A camera sits on a plate that slides fore and aft in a dovetail across a rail, for balance. This part locks the plate by hand. Datum: floor of a slot in the rail, z up, x along the rail.

- Slot: from x = -9 to 3.2 up to z = 3, where it opens sideways into the plate's bed; open at the top at z = 7, running through the rail's 20 mm width.
- Plate: its flank starts at x = 3, z = 3.5, and leans away from the slot, 30 degrees from upright, for 4 mm of height. Above that, the plate juts back out to x = 3. The far flank bears on the rail.
- A hand lever with an M4 stud, 12 mm long, comes up through the floor at x = -3. The floor is 5.5 mm thick.
- Camera of 1.7 kg, looking straight down in a 2 g climb: 33 N along the slide.
- 100 a year.

The lever can only pull down, so the part must turn that pull into a grip on the plate. Its nose leans 30 degrees from upright, like the plate's flank, and reaches over it to x = 4.8. Drawn down, it presses the plate into the far flank and onto the rail, while its upright back bears on the slot's wall.

A light 0.5 N m on the lever pulls with 0.5 / (0.2 x 0.004) = 625 N. The slope presses on the flank with more than that, and at a friction of 0.15 even 625 N holds 94 N, ample against 33 N of sliding load.

The section is 6.5 mm high. When its top is level with the rail, 0.5 mm is left beneath it, so it can draw down without meeting the floor. At 18 mm it is 1 mm shorter than the rail at each side.

The stud engages 6 mm of M4 thread, used often, hence 7075. The section is milled on end in two set-ups.

The model, in CadQuery:

```python
"""Plate wedge. Drawn down by its lever, it locks the camera plate in the dovetail; its section lies in x and y, where y is up and starts 0.5 mm above the slot's floor."""

import math
import cadquery as cq

RAIL_Z = 87
RAIL_T = 12.5
RAIL_W = 20
CAMERA_X = 16
CAMERA_Z = 105.5
SLIDE_W = 26
SLIDE_T = 10
DOVETAIL_H = 4
DOVETAIL_LAND = 0.5
DOVETAIL_IN = DOVETAIL_H * math.tan(math.radians(30))
WEDGE_BACK, WEDGE_SCREW, WEDGE_Z = -9, -3, 93

SLIDE_Z = CAMERA_Z - SLIDE_T
WEDGE_H = RAIL_Z + RAIL_T - WEDGE_Z

toe, rise = CAMERA_X - SLIDE_W / 2, SLIDE_Z + DOVETAIL_LAND - WEDGE_Z
nose = toe + (WEDGE_H - 0.4 - rise) * DOVETAIL_IN / DOVETAIL_H
wedge = (
    cq.Workplane("XY")
    .polyline([
        (WEDGE_BACK, 0),
        (toe - rise * DOVETAIL_IN / DOVETAIL_H, 0),
        (nose, WEDGE_H - 0.4),
        (nose, WEDGE_H),
        (WEDGE_BACK, WEDGE_H),
    ])
    .close()
    .extrude(RAIL_W / 2 - 1, both=True)
    .faces("<Y")
    .workplane(origin=(WEDGE_SCREW, 0, 0))
    .hole(4)
)

result = wedge
```
